In an electrical cabinet, heavy switchgear sits on galvanised steel plates, 680 mm wide and 1,600 mm high. Each plate is held off the cabinet's back by two level rails, one along its upper edge and one along its lower edge. Design the rail.

- The back is a sheet only 2 mm thick and 800 mm wide.
- The plate's rear face lies 20 mm in front of the back. Screw ends stand up to 5 mm out of it.
- The rails' middles are 1,570 mm apart.
- The heavier plate weighs 1.2 kN with its equipment, and its centre of gravity is 90 mm in front of the back.
- Indoors, dry. Twelve rails a year.

The thin back is the weak member here, so the rail must spread the plate's load and stiffen the sheet as well as keep the distance.

It is a 30 x 20 mm box section with a 2 mm wall, laid with its 30 mm sides against back and plate. The 20 mm depth sets the gap and leaves 15 mm behind the longest screw end. Against bending out of the sheet it has about 10,000 mm⁴; the strip of sheet behind it has 30 x 2³ / 12 = 20 mm⁴.

The rail runs the plate's full width, 680 mm. Each of the two takes 600 N of weight, which is 0.9 N per mm of length. The equipment's overhang pulls the upper rail forward with 1,200 x 90 / 1,570 = 69 N, also spread over that length.

Stock tube in S235, sawn square, is all it needs. It is welded to sheet and plate, so no bolt has to go through the cabinet's back. The plate's zinc must be ground off along the seams first, and the welding fume drawn off: burning zinc makes the welds porous and is harmful to breathe.

The model, in OpenSCAD:

```openscad
// Mounting rail.

$fn = 96;

mounting_plate = [680, 1600, 6];
mounting_rail = [30, 20, 2];

eps = 0.01;

section = mounting_rail;
length = mounting_plate[0];

w = section[0];
h = section[1];
wall = section[2];

module rectangle_rounded(w, h, r) {
    offset(r = r)
        square([w - 2 * r, h - 2 * r], center = true);
}

difference() {
    linear_extrude(length)
        rectangle_rounded(w, h, 2 * wall);
    translate([0, 0, -eps])
        linear_extrude(length + 2 * eps)
            rectangle_rounded(w - 2 * wall, h - 2 * wall, wall);
}
```
